The lower end of an elbow pin has to be tied to the lower fork plate, and the elbow's bearings clamped, all from below and with one screw.

Depths below the back face of the lower bearing's inner ring, which the part presses on:
- Pin: 40 mm, slides in by hand, ends at 18 mm, with an M12 thread 28 mm deep in its end. It hangs by its head above the upper fork plate, while the bearings are stacked against that plate's underside. The upper plate is 12 mm thick, but this varies as rolled, and the pin must never bottom because of that.
- Seal lip for a 60 mm shaft: 2.5 to 10.5 mm.
- Lower fork plate: 13 to 25 mm, with a 60 mm bore.
- Radial force between pin and plate: up to 16 kN, from a 2.1 kN m elbow moment.
- People walk below, so nothing sharp may hang down.

Yearly need: 120, one to each machine.

Three jobs meet on one outside diameter: it slides in the fork plate, carries the seal lip and backs the bearing ring. So it is one turned piece of C45, 59.96 mm across and 30 mm long. The slight play lets it slide up as the screw tightens, so the clamping force goes into the rings and not into the plate.

A 40.02 mm bore, 19.5 mm deep, takes 18 mm of pin and leaves 1.5 mm under its end for a thin upper plate. The wall is 10 mm; in the fork plate the pressure is 16,000 / (60 × 12) = 22 MPa.

The 10.5 mm floor holds a countersunk M12 screw, whose cone is 6.7 mm deep, so its head lies flush. Only 5 mm of the cup shows below the plate, with a broken edge. Outside and bore are turned in one chucking, to run true for the seal.

The part in build123d (millimetres):

```python
"""Elbow cup. Slides in the lower fork plate; its screw clamps both bearings' inner rings, the brake ring between them and the sleeve above them against the upper plate.

z runs up from the cup's lower face; the face that presses on the bearing ring, from which the brief measures down, is at z = 30."""

from build123d import *

CLEAR = {3: 3.4, 4: 4.5, 5: 5.5, 6: 6.6, 8: 9, 10: 11, 12: 13.5, 16: 17.5, 20: 22}
SUNK = 2.24  # an ISO 10642 head, in thread diameters
LEAD_IN = 0.5
EDGE_BREAK = 0.5  # on cut edges and open holes that a hand meets, where the piece isn't tumbled
SLIP = 0.02  # the bore is this much over 40, so that the pin slides in by hand
TAPER_40 = dict(bore=40, od=80, width=19.75, cone=18, cup=16, roller=9.4, rollers=17, angle=13.86, lean=11.99, apex=-131, reach=144.4)  # 30208
SLEEVE_D = 60
CUP_D, CUP_L, CUP_FLOOR = SLEEVE_D - 0.04, 30, 10.5
UP = (Align.CENTER, Align.CENTER, Align.MIN)


def facing(x, y, z, way):
    """A place whose z points along way."""
    return Plane(origin=(x, y, z), z_dir=way).location


def spun(*corners):
    """The solid that an outline of (radius, z) sweeps about z."""
    return Solid.revolve(Face(Wire.make_polygon([(r, 0, z) for r, z in corners])), 360, Axis.Z)


def countersunk(d, through):
    """The hole for an ISO 10642 screw, down from the origin."""
    head, hole = SUNK * d / 2, CLEAR[d] / 2
    return spun((0, 0), (head, 0), (hole, hole - head), (hole, -through), (0, -through))


PIN_HOLE = TAPER_40["bore"] + SLIP

with BuildPart() as cup:
    Cylinder(CUP_D / 2, CUP_L, align=UP)
    chamfer(cup.edges().filter_by(GeomType.CIRCLE).sort_by(Axis.Z)[0], EDGE_BREAK)
    with Locations((0, 0, CUP_FLOOR)):
        Cylinder(PIN_HOLE / 2, CUP_L, align=UP, mode=Mode.SUBTRACT)
    chamfer(cup.edges().filter_by(GeomType.CIRCLE).group_by(Axis.Z)[-1], LEAD_IN)
    with Locations(facing(0, 0, 0, (0, 0, -1))):
        add(countersunk(12, CUP_FLOOR), mode=Mode.SUBTRACT)

result = cup.part
```
